Design the outer side plate of a rover's track unit, 10 a year. It steadies the wheel axles' outer ends and guards the wheels in mud and against kerbs.

Datum (x, z): x rearward from the box front, z from the ground. Axle ends, 32.4 mm in diameter, pass through at x = 246, 438, 630 and 822, z = 78. M6 threads behind the plate: (311, 247), (311, 212), (311, 177), (351, 78), (730, 78), (642, 148), and z = 265 at x = 67, 178, 261 and 432.

The track loops round the plate, over radii of 100 at (42, 205), 52 at the axles and 82 at (505, 243). Keep inside it. A hex key must reach the sprocket's six bolts, on an 80 mm circle about (42, 205), and the upper wheel's bolt at (505, 243), whose head is 18 wide. A tensioner moves this wheel from 25 below that place to 40 above it.

A bump puts 1.2 kN on one axle end.

In its own plane the plate is hardly loaded: 1,200 N on a 32.4 mm axle end in 4 mm steel is 9 MPa. Blows from the side decide, so I use 4 mm S355, which dents later than mild steel. It is flat, laser-cut and powder coated.

The outline follows the track's loop. At the rear it comes within about 4 mm of the track; along the ground run it stays 11 mm above it. The corners at heel and peak are rounded to 45 mm.

Four 33 mm holes leave 0.3 mm round the axle ends, or 0.2 mm once coated, so the plate goes over all four at once. A fifth, at (82, 205), shows one sprocket bolt at a time as the sprocket turns. A sixth reaches the upper wheel's bolt from about 16 mm below (505, 243) to 4 mm above it; beyond either, the tensioner must bring the wheel back into this range before the 10 mm key goes in.

Ten 6.6 mm holes take the M6 screws, and two more of that size are spare. Six chevron windows take out 0.2 kg.

CAD program (CadQuery, mm):

```python
"""Outer plate, drawn lying flat: y here is the brief's z."""

import math
import cadquery as cq

CLEAR = {3: 3.4, 4: 4.5, 5: 5.5, 6: 6.6, 8: 9, 10: 11, 12: 13}
PLATE_T = 4
EDGE_BREAK = 0.3  # on the cut edges that a hand meets, where the piece is too large or thin to tumble
BELT = 12
TREAD_H = 14
SPROCKET = (42, 205)
ROLLER_R, ROLLER_PITCH = 52, 192
ROLLER_Z = TREAD_H + BELT + ROLLER_R
ROLLERS = [(246 + k * ROLLER_PITCH, ROLLER_Z) for k in range(4)]
CUP_D = 33
PLATE_TOP, PLATE_BOTTOM = 285, 37
PLATE_NOSE, PLATE_NOSE_R, PLATE_TAIL_R, PLATE_PEAK_X, PLATE_HEEL_X = (52, 210), 75, 44, 515, 228
CHEVRON_X, CHEVRON_Z, CHEVRON_FIRST, CHEVRON_PITCH, CHEVRON = 311, 213, 28, 37, (15, 21, 72)
EDGE_SCREWS_X = (67, 178, 261, 432)
EDGE_Z = 265
WEB_SCREWS_Z = (247, 212, 177)
LOW_SPACERS = [(351, ROLLER_Z), (730, ROLLER_Z), (642, 148)]
WEB_SCREWS = [(CHEVRON_X, z) for z in WEB_SCREWS_Z]
SPARE_HOLES, TOP_BOLT_HOLE = [(245, 146), (355, 146)], (503, 237)
HUB_PCD = 80


def sin(angle):
    return math.sin(math.radians(angle))


def cos(angle):
    return math.cos(math.radians(angle))


def holes(plate, diameter, points):
    return plate.faces(">Z").workplane(origin=(0, 0, 0)).pushPoints(points).hole(diameter)


def tangent_angle(a, ra, b, rb):
    """Where a belt that runs anticlockwise leaves wheel a and meets wheel b, in degrees."""
    return math.degrees(math.atan2(b[1] - a[1], b[0] - a[0]) - math.acos((ra - rb) / math.dist(a, b))) % 360


def on_circle(centre, radius, angle):
    return centre[0] + radius * cos(angle), centre[1] + radius * sin(angle)


def chevron(x, side):
    width, point, height = CHEVRON
    low, high = CHEVRON_Z - height / 2, CHEVRON_Z + height / 2
    corners = [(0, high), (width, high), (width + point, CHEVRON_Z), (width, low), (0, low), (point, CHEVRON_Z)]
    return (
        cq.Workplane("XY")
        .polyline([(CHEVRON_X + side * (x + u), z) for u, z in corners])
        .close()
        .extrude(PLATE_T)
        .edges("|Z")
        .filter(lambda e: abs(e.Center().y - CHEVRON_Z) < 1)
        .fillet(3)
        .edges("|Z")
        .filter(lambda e: abs(e.Center().y - CHEVRON_Z) > height / 2 - 1)
        .fillet(2)
    )


def make_outer_plate(edge=EDGE_BREAK):
    tail, heel, peak = (ROLLERS[-1][0] + 2, PLATE_BOTTOM + PLATE_TAIL_R), (PLATE_HEEL_X, PLATE_BOTTOM), (PLATE_PEAK_X, PLATE_TOP)
    leave, meet = tangent_angle(PLATE_NOSE, PLATE_NOSE_R, heel, 0), tangent_angle(tail, PLATE_TAIL_R, peak, 0)
    plate = (
        cq.Workplane("XY")
        .moveTo(PLATE_NOSE[0], PLATE_TOP)
        .threePointArc(on_circle(PLATE_NOSE, PLATE_NOSE_R, (90 + leave) / 2), on_circle(PLATE_NOSE, PLATE_NOSE_R, leave))
        .lineTo(*heel)
        .lineTo(tail[0], PLATE_BOTTOM)
        .threePointArc(on_circle(tail, PLATE_TAIL_R, (meet - 90) / 2), on_circle(tail, PLATE_TAIL_R, meet))
        .lineTo(*peak)
        .close()
        .extrude(PLATE_T)
        .edges("|Z")
        .filter(lambda e: any(math.dist((e.Center().x, e.Center().y), p) < 1 for p in (heel, peak)))
        .fillet(45)
    )
    plate = holes(plate, CUP_D, [*ROLLERS, TOP_BOLT_HOLE, on_circle(SPROCKET, HUB_PCD / 2, 0)])
    for side in (-1, 1):
        for k in range(3):
            plate = plate.cut(chevron(CHEVRON_FIRST + k * CHEVRON_PITCH, side))
    # Chamfers the outline and the windows on both faces; screw holes stay square.
    if edge:
        plate = plate.faces("|Z").edges().chamfer(edge)
    return holes(plate, CLEAR[6], [(x, EDGE_Z) for x in EDGE_SCREWS_X] + WEB_SCREWS + SPARE_HOLES + LOW_SPACERS)


result = make_outer_plate()
```
